Design the cross wall of the robot's frame. One stands at each end, the rear one turned half round: 2,000 a year.

Datum: robot's centre at deck level; x across, y forward, z up. Inner face at y 104.

- **Chassis:** top at z 21, M4 nuts at x ±56 and ±127, y 117.
- **Tray hinge:** x 130 at both ends of the robot, z 95; 34 mm spigot, three M4 on radius 22, one on top. Pull: 230 N sideways.
- **Board deck:** M4 at z 77; x −80, ±27 in front, ±18 at the rear.
- **Cover:** ceiling z 145.5, M6 pad studs at x ±90, y 118; flank seats x ±180, y 78, z 122, M4.
- **Leads:** 25 mm grommet at x 0, z 116, with a tie beside it.
- **Rear only:** battery's foam pad, 44 x 20 mm, glued to the inner face at x −88, z 79; two more leads tied at x ±80 round 4 mm bars at z 56.
- **Front tool access:** M6 screw at x 23.5, z 45; spanner jaws at x 56 and 116, z 42.

Below z 70 air must pass, fingers not. The shell leaves x ±170 at the foot.

Two walls with different hole patterns could be two parts. I mirror the holes for hinge, deck and tools instead, so one blank serves both ends.

It is 2 mm 5052 sheet, cut by laser and bent with a 2 mm inner radius. Two feet turn outward on to the chassis, and two tabs turn outward under the cover's ceiling. Two ears run inward along the flanks and carry 6 mm standoffs up to the cover's seats. At the ear's full height, z 131, the top of each bend would stand only about 0.1 mm off the cover's wall, which curves in there, and a moulding of this size varies by more. So the top edge is notched down to z 128 from x ±166 round the bend to y 95, which leaves more than 1.5 mm.

The hinge housing sits in a 34.2 mm hole. 230 N on 34 x 2 mm of edge is 3.4 MPa, so thin sheet is enough there.

The vents are slots of 40 x 8 mm, too low for a finger. An 11.8 mm hole lets the M6 screw's 10.5 mm head through, and slots of 10 x 22 mm clear the spanner jaws. Two slots beside the grommet hold the cable tie. Two larger windows, 48 x 36 mm, lie higher up, at z 92 to 128.

The model, in FreeCAD:

```python
"""Bulkhead."""

import math
import FreeCAD as App
import Part
from FreeCAD import Vector

SEAM_Z = 96
TOP_Z = 148
WALL = 2.5
COVER_SCREW_Y, COVER_SCREW_Z = 78, 122
COVER_SEAT_X = 180
PAD_X = 90
PAD_Y = 118
WHEEL_D = 100
AXLE_Z = WHEEL_D / 2
HINGE_X = 130
HINGE_Z = 95
CRANK_R = 24
CRANK_REST = -12
CLEAR = {2.5: 2.7, 3: 3.4, 4: 4.5, 5: 5.5}
CLINCH = {4: (5.4, 7.9, 2), 5: (6.4, 8.7, 2), 6: (8.7, 11, 4)}  # self-clinching nuts: shank, body, height
STANDOFF = {3: (4.2, 10), 4: (7.1, 6)}  # self-clinching standoffs: barrel, length
CHASSIS_Z, CHASSIS_T = 18, 3
BASE_Z = CHASSIS_Z + CHASSIS_T
SHEET_T, BEND_R = 2, 2
WEB_Y, WEB_HALF, WEB_FOOT_HALF = 104, 170, 164  # bulkheads
FOOT_SPAN, FOOT_L, FOOT_SCREW_XS, FOOT_SCREW_Y = (44, 142), 21, (56, 127), 117
TAB_W, TAB_L, EAR_H, EAR_L = 26, 24, 18, 36
EAR_X = COVER_SEAT_X - STANDOFF[4][1]
NOTCH_X, NOTCH_Y, NOTCH_Z, NOTCH_L = 166, 95, 128, 20  # the top of each ear's bend is cut down here, clear of the cover's wall
WEB_WINDOWS = [(-70, 110, 48, 36), (70, 110, 48, 36)]  # x, z, width, height
VENT_X, VENT_ZS, VENT, PIN_ACCESS = 86, (38, 50, 62), (40, 8), 11.8  # they pass air and the M6 screw, but no finger
SPANNER_SLOTS = [(side * x, 42, 10, 22) for x in (56, 116) for side in (-1, 1)]  # room for the jaws of a 10 mm spanner beside the link's jam nuts
DECK_SCREW_Z = 77
DECK_FRONT_SCREWS = (-80, -27, 27)
DECK_REAR_SCREWS = (-18, 18)
GROMMET_HOLE = 25
WEB_GROMMET_Z = 116
TIE_BAR = 4
TIE_SLOT = (2, 5)
LAMP_TIE_X = 36
HOUSING_D = 34
HOUSING_SCREW_R = 22


def polar(r, degrees):
    return Vector(r * math.cos(math.radians(degrees)), r * math.sin(math.radians(degrees)), 0)


HINGE, CRANK = Vector(HINGE_X, HINGE_Z, 0), Vector(0, AXLE_Z, 0)  # x, z
CRANK_PIN = CRANK + polar(CRANK_R, CRANK_REST)
HOUSING_SCREWS = [polar(HOUSING_SCREW_R, angle) for angle in (90, 210, 330)]


def bent(start, corner, end, width, t=SHEET_T, r=BEND_R):
    """Sheet with one square bend, along a middle line from start over corner to end, extruded by the vector width."""
    u, v = (start - corner).normalize(), (end - corner).normalize()
    centre = corner + (u + v) * (t / 2 + r)
    middle = (u + v).normalize()
    inner = [start + v * (t / 2), centre - v * r, centre - middle * r, centre - u * r, end + u * (t / 2)]
    outer = [start - v * (t / 2), centre - v * (r + t), centre - middle * (r + t), centre - u * (r + t), end - u * (t / 2)]
    edges = [
        Part.LineSegment(inner[0], inner[1]).toShape(),
        Part.Arc(inner[1], inner[2], inner[3]).toShape(),
        Part.LineSegment(inner[3], inner[4]).toShape(),
        Part.LineSegment(inner[4], outer[4]).toShape(),
        Part.LineSegment(outer[4], outer[3]).toShape(),
        Part.Arc(outer[3], outer[2], outer[1]).toShape(),
        Part.LineSegment(outer[1], outer[0]).toShape(),
        Part.LineSegment(outer[0], inner[0]).toShape(),
    ]
    return Part.Face(Part.Wire(edges)).extrude(width)


def window(x, z, w, h, radius=6):
    box = Part.makeBox(w, SHEET_T, h, Vector(x - w / 2, WEB_Y, z - h / 2))
    return box.makeFillet(radius, [e for e in box.Edges if e.BoundBox.YLength > SHEET_T / 2])


def tie_slots(x, z):
    """Two slots for a cable tie, which holds a lead on the bar between them, along x."""
    pitch = TIE_BAR + TIE_SLOT[0]
    return [window(x, z + i * pitch / 2, TIE_SLOT[1], TIE_SLOT[0], 0.8) for i in (-1, 1)]


def web_hole(x, z, d):
    return Part.makeCylinder(d / 2, SHEET_T, Vector(x, WEB_Y, z), Vector(0, 1, 0))


mid, top, bend = WEB_Y + SHEET_T / 2, TOP_Z - WALL, SHEET_T + BEND_R
low, high = BASE_Z + bend + 2, top - bend - 4
half = [(WEB_FOOT_HALF, low), (WEB_HALF, SEAM_Z), (WEB_HALF, COVER_SCREW_Z + EAR_H / 2), (WEB_HALF - 14, COVER_SCREW_Z + EAR_H / 2), (PAD_X + TAB_W, high)]
outline = [Vector(x, WEB_Y, z) for x, z in half + [(-x, z) for x, z in half[::-1]]]
web = Part.Face(Part.makePolygon(outline + outline[:1])).extrude(Vector(0, SHEET_T, 0))

flanges, cuts = [], []
for side in (-1, 1):
    foot, tab, ear = BASE_Z + SHEET_T / 2, top - SHEET_T / 2, side * (EAR_X + SHEET_T / 2)
    foot_w = FOOT_SPAN[1] - FOOT_SPAN[0]
    x = side * sum(FOOT_SPAN) / 2 - foot_w / 2
    flanges.append(bent(Vector(x, mid, low), Vector(x, mid, foot), Vector(x, WEB_Y + FOOT_L, foot), Vector(foot_w, 0, 0)))
    x = side * PAD_X - TAB_W / 2
    flanges.append(bent(Vector(x, mid, high), Vector(x, mid, tab), Vector(x, WEB_Y + TAB_L, tab), Vector(TAB_W, 0, 0)))
    z = COVER_SCREW_Z - EAR_H / 2
    flanges.append(bent(Vector(side * WEB_HALF, mid, z), Vector(ear, mid, z), Vector(ear, WEB_Y - EAR_L, z), Vector(0, 0, EAR_H)))
    notch_x = side * (NOTCH_X + NOTCH_L / 2) - NOTCH_L / 2
    cuts.append(Part.makeBox(NOTCH_L, NOTCH_L, NOTCH_L, Vector(notch_x, NOTCH_Y, NOTCH_Z)))

cuts += [window(*size) for size in WEB_WINDOWS]
cuts += [window(*size, 3) for size in [(side * VENT_X, z, *VENT) for side in (-1, 1) for z in VENT_ZS] + SPANNER_SLOTS]
cuts += tie_slots(LAMP_TIE_X, WEB_GROMMET_Z)
cuts.append(web_hole(0, WEB_GROMMET_Z, GROMMET_HOLE))
deck_screws = [Vector(x, DECK_SCREW_Z, 0) for x in DECK_FRONT_SCREWS + DECK_REAR_SCREWS if x < 0]
for d, spots in ((HOUSING_D + 0.2, [HINGE]), (CLEAR[4], [HINGE + p for p in HOUSING_SCREWS] + deck_screws), (PIN_ACCESS, [CRANK_PIN])):
    cuts += [web_hole(side * p.x, p.y, d) for p in spots for side in (-1, 1)]

for side in (-1, 1):
    for x in FOOT_SCREW_XS:
        cuts.append(Part.makeCylinder(CLEAR[4] / 2, SHEET_T, Vector(side * x, FOOT_SCREW_Y, BASE_Z)))
    cuts.append(Part.makeCylinder(CLINCH[6][0] / 2, SHEET_T, Vector(side * PAD_X, PAD_Y, top - SHEET_T)))
    cuts.append(Part.makeCylinder(STANDOFF[4][0] / 2, STANDOFF[4][1], Vector(side * EAR_X, COVER_SCREW_Y, COVER_SCREW_Z), Vector(side, 0, 0)))

bulkhead = web.multiFuse(flanges).removeSplitter()
result = bulkhead.cut(cuts).removeSplitter()
Part.show(result)
```
